The engine's exhaust comes out under a drone's belly, and needs a pipe to lead the gas away. 24 a year.

It is welded to the underside of a flange plate with a 46 mm hole. This face is the datum: it looks down, 25 mm below the belly and 753 mm above the ground. Two M6 screws hold the plate from below, 37 mm left and right of the hole, and need room for their heads and a key.

The cargo hook hangs 290 mm ahead of this hole, with a load beneath it. Keep hot gas off load and belly, and stay at least 400 mm above the ground.

The pipe hangs on the engine and shakes with it. It gets hot and is splashed with rain.

Hot gas, rain and shaking call for stainless steel; I take 304 tube of 50 x 1.2 mm. Its bore of 47.6 mm is a little wider than the flange's 46, so no edge stands in the flow. The thin wall keeps the hanging mass low.

First it runs 75 mm straight down, which takes the gas away from the belly and leaves the screws free: their heads lie to the left and right, about 7 mm clear of the tube. Then it turns 45° to the rear, away from hook and load, and ends after another 75 mm.

The bend's radius is 100 mm, twice the diameter, and one bend makes the piece. The diameter is about 42 times the wall, so the tube would wrinkle and flatten if it were bent empty: it needs a bender with a mandrel and a wiper die. The outlet's lowest edge is about 535 mm above the ground. Pipe and flange are painted together after welding.

The model, in FreeCAD:

```python
"""Tail pipe."""

import math

import FreeCAD as App
import Part
from FreeCAD import Vector

EXHAUST_D = 50
TAIL_PIPE = (75, 100, 45, 75)
Y = Vector(0, 1, 0)
Z = Vector(0, 0, 1)


def sin(a):
    return math.sin(math.radians(a))


def cos(a):
    return math.cos(math.radians(a))


def bent_tube(start, heading, toward, d, wall, steps):
    """steps: straight lengths, with (angle, radius) between them."""
    spot, way, side, edges = Vector(*start), heading, toward, []
    for step in steps:
        if isinstance(step, tuple):
            angle, r = step
            middle, end = (spot + way * (r * sin(a)) + side * (r - r * cos(a)) for a in (angle / 2, angle))
            edges.append(Part.Arc(spot, middle, end).toShape())
            way, side = way * cos(angle) + side * sin(angle), side * cos(angle) - way * sin(angle)
        else:
            end = spot + way * step
            edges.append(Part.LineSegment(spot, end).toShape())
        spot = end
    path = Part.Wire(edges)
    outer, inner = (
        path.makePipeShell([Part.Wire(Part.Circle(Vector(*start), heading, r).toShape())], True, False)
        for r in (d / 2, d / 2 - wall)
    )
    return outer.cut(inner)


TAIL_PIPE_PATH = ((0, 0, 0), Z * -1, Y, EXHAUST_D, 1.2, [TAIL_PIPE[0], (TAIL_PIPE[2], TAIL_PIPE[1]), TAIL_PIPE[3]])

result = bent_tube(*TAIL_PIPE_PATH)
Part.show(result)
```
